A swinging track frame on a robot is turned by a steel shaft, and this part passes up to 120 N m, in both directions and without play, from that shaft to the frame's outer plate. Taking the plate's outer face as zero: the plate is 4 mm thick with a 34.2 mm bore and six 5.5 mm holes on a 68 mm circle; the shaft's 16.04 mm square, ground on a 20 mm round with 0.5 mm fillets at its shoulder, runs from 12 mm inside to 4.5 mm outside, with an M6 thread in its end, and a wheel shaft ends 14 mm inside. It faces mud and kerbs, must come off for service together with the plate, whose own screws are reached from outside, and 80 are needed a year.

No play under reversing torque means a press fit, so I broach a 16 mm square for the shaft's 16.04. An M6 screw and a wide washer in a 24 mm recess hold the cap on.

The square bears over 16 mm of length. With flats 12 mm wide, 120 N m gives about 156 MPa at their edges. 7075 takes that some three times over, which leaves room for kerb knocks.

The body is turned: a 34 mm boss goes 12 mm through the plate and stops 2 mm short of the wheel shaft, and an 84 mm flange, 8 mm thick, lies on the plate. Six M5 threads on 68 mm take screws from inside, so only the M6 screw's low head stands out, by 2.3 mm; each M5 passes 120 / 0.034 / 6 = 590 N.

The square's inner mouth is relieved by 0.5 mm to clear the fillets at the shaft's shoulder. Two more M5 threads, on 46 mm, take a puller.

The part in CadQuery (millimetres):

```python
"""Hub cap. z points outward along the shaft; the plate's outer face, the brief's zero, lies at z = 249."""

import cadquery as cq

LEAD_IN = 0.5
SQUARE, SQUARE_CORNER = 16, 0.5
OUTER_PLATE_Z = 245
PLATE_T = 4
CAP_D, CAP_T, CAP_BOSS, CAP_PCD, CAP_SEAT_Z, CAP_FLOOR_Z = 84, 8, 34, 68, 237, 254
PULLER_PCD = 46

back = OUTER_PLATE_Z + PLATE_T
face = back + CAP_T

part = (
    cq.Workplane("XZ")
    .polyline([
        (0, CAP_SEAT_Z),
        (CAP_BOSS / 2 - LEAD_IN, CAP_SEAT_Z),
        (CAP_BOSS / 2, CAP_SEAT_Z + LEAD_IN),
        (CAP_BOSS / 2, back),
        (CAP_D / 2, back),
        (CAP_D / 2, face - 2),
        (CAP_D / 2 - 2, face),
        (24 / 2 + LEAD_IN, face),
        (24 / 2, face - LEAD_IN),
        (24 / 2, CAP_FLOOR_Z),
        (0, CAP_FLOOR_Z),
    ])
    .close()
    .revolve(360, (0, 0, 0), (0, 1, 0))
)

square = (
    cq.Workplane("XY", origin=(0, 0, CAP_SEAT_Z))
    .rect(SQUARE, SQUARE)
    .extrude(face - CAP_SEAT_Z)
)
relief = (
    cq.Workplane("XY", origin=(0, 0, CAP_SEAT_Z))
    .rect(SQUARE + 2 * SQUARE_CORNER, SQUARE + 2 * SQUARE_CORNER)
    .extrude(SQUARE_CORNER)
    .edges("|Z")
    .fillet(1.65)
)  # clears the shaft's fillets
part = part.cut(square).cut(relief)

screws = (
    cq.Workplane("XY", origin=(0, 0, back))
    .polarArray(CAP_PCD / 2, 0, 360, 6)
    .circle(5 / 2)
    .extrude(CAP_T)
)
puller = (
    cq.Workplane("XY", origin=(0, 0, back))
    .polarArray(PULLER_PCD / 2, 90, 360, 2)
    .circle(5 / 2)
    .extrude(CAP_T)
)  # for a puller

result = part.cut(screws).cut(puller)
```
